We need the outer of two supports that hold a drone's arm at its root. The arm is round, 30 mm in diameter, and passes straight through. Take its axis as datum.

The support stands between two flat plates, whose facing sides are 19 mm above and 19 mm below the axis. Each plate has two 4.5 mm holes for M4 screws, 16 mm either side of the axis. The upper plate has one more 4.5 mm hole, 25 mm to one side, through which a hex key can reach down.

A second support sits 41 mm further in. With the rotor pulling up at 106 N, 506 mm outboard, this one takes 1.4 kN. The arm must come out for repair with both plates in place, and must not rattle. It gets wet. Quantity: 1200 a year.

The arm has to be gripped without play yet slide out, so I make a slit clamp, milled from 6061-T6 flat bar and bored to 30 mm. A plain bore would either rattle or jam.

The block is 40 wide, 38 high and 10 thick, which leaves 4 mm of metal above and below the arm. On 9 x 30 mm of projected bore, 1.4 kN is about 5 MPa.

One side carries an ear, 16 high and reaching 30 mm from the axis, split by a 2.6 mm slit. An M4 pinch screw at 25 mm sits right under the key hole. It passes the upper half freely and threads into the lower.

M4 threads 8.8 mm deep enter from top and bottom at 16 mm, where they clear the bore. Both mouths have 0.5 mm lead-ins, so the arm's edge doesn't catch.

CAD program (CadQuery, mm):

```python
"""Arm seat."""

import cadquery as cq

TUBE_D = 30
LEAD_IN = 0.5
PITCH = {3: 0.5, 4: 0.7, 5: 0.8}
CLEAR = {3: 3.4, 4: 4.5, 5: 5.5}
SEAT_T = 10
SEAT_H = 38
SEAT_HALF = 20
SEAT_EAR, SEAT_EAR_H, SEAT_SLIT, SEAT_PINCH, SEAT_SCREW = 30, 16, 2.6, 25, 16
BOTH = (1, -1)


def tapped(m, depth):
    """A tapped hole with its drill point, going up from the origin."""
    drill = m - PITCH[m]
    drill_depth = depth + 3 * PITCH[m]
    return (
        cq.Workplane("XZ")
        .polyline([
            (0, 0),
            (m / 2, 0),
            (m / 2, depth),
            (drill / 2, depth),
            (drill / 2, drill_depth),
            (0, drill_depth + 0.3 * drill),
        ])
        .close()
        .revolve(360, (0, 0, 0), (0, 1, 0))
    )


def slit_clamp(d):  # stands between the two plates
    seat = (
        cq.Workplane("XY")
        .box(SEAT_T, 2 * SEAT_HALF, SEAT_H)
        .edges("|X")
        .fillet(1)
        .union(cq.Workplane("XY").box(SEAT_T, SEAT_EAR, SEAT_EAR_H, centered=(True, False, True)))
    )
    # inner corners between the seat and its ear
    seat = (
        seat.edges("|X")
        .edges(cq.selectors.BoxSelector(
            (-SEAT_T, SEAT_HALF - 0.5, -SEAT_EAR_H / 2 - 0.5),
            (SEAT_T, SEAT_HALF + 0.5, SEAT_EAR_H / 2 + 0.5),
        ))
        .fillet(1.5)
    )

    # bore with a lead-in at both ends
    bore = (
        cq.Workplane("XY")
        .polyline([
            (-SEAT_T / 2, 0),
            (-SEAT_T / 2, d / 2 + LEAD_IN),
            (-SEAT_T / 2 + LEAD_IN, d / 2),
            (SEAT_T / 2 - LEAD_IN, d / 2),
            (SEAT_T / 2, d / 2 + LEAD_IN),
            (SEAT_T / 2, 0),
        ])
        .close()
        .revolve(360, (0, 0, 0), (1, 0, 0))
    )
    slit = cq.Workplane("XY").box(SEAT_T, 2 * SEAT_EAR, SEAT_SLIT, centered=(True, False, True))
    seat = seat.cut(bore).cut(slit)

    # screws into the top and bottom
    for s in BOTH:
        screw = tapped(4, 8.8).translate((0, s * SEAT_SCREW, -SEAT_H / 2))
        seat = seat.cut(screw).cut(screw.mirror("XY"))

    # pinch screw: clearance above the slit, thread below it
    pinch = cq.Workplane("XY", origin=(0, SEAT_PINCH, 0))
    seat = seat.cut(pinch.circle(CLEAR[4] / 2).extrude(SEAT_EAR_H / 2))
    seat = seat.cut(pinch.circle(4 / 2).extrude(-SEAT_EAR_H / 2))
    return seat


result = slit_clamp(TUBE_D)
```
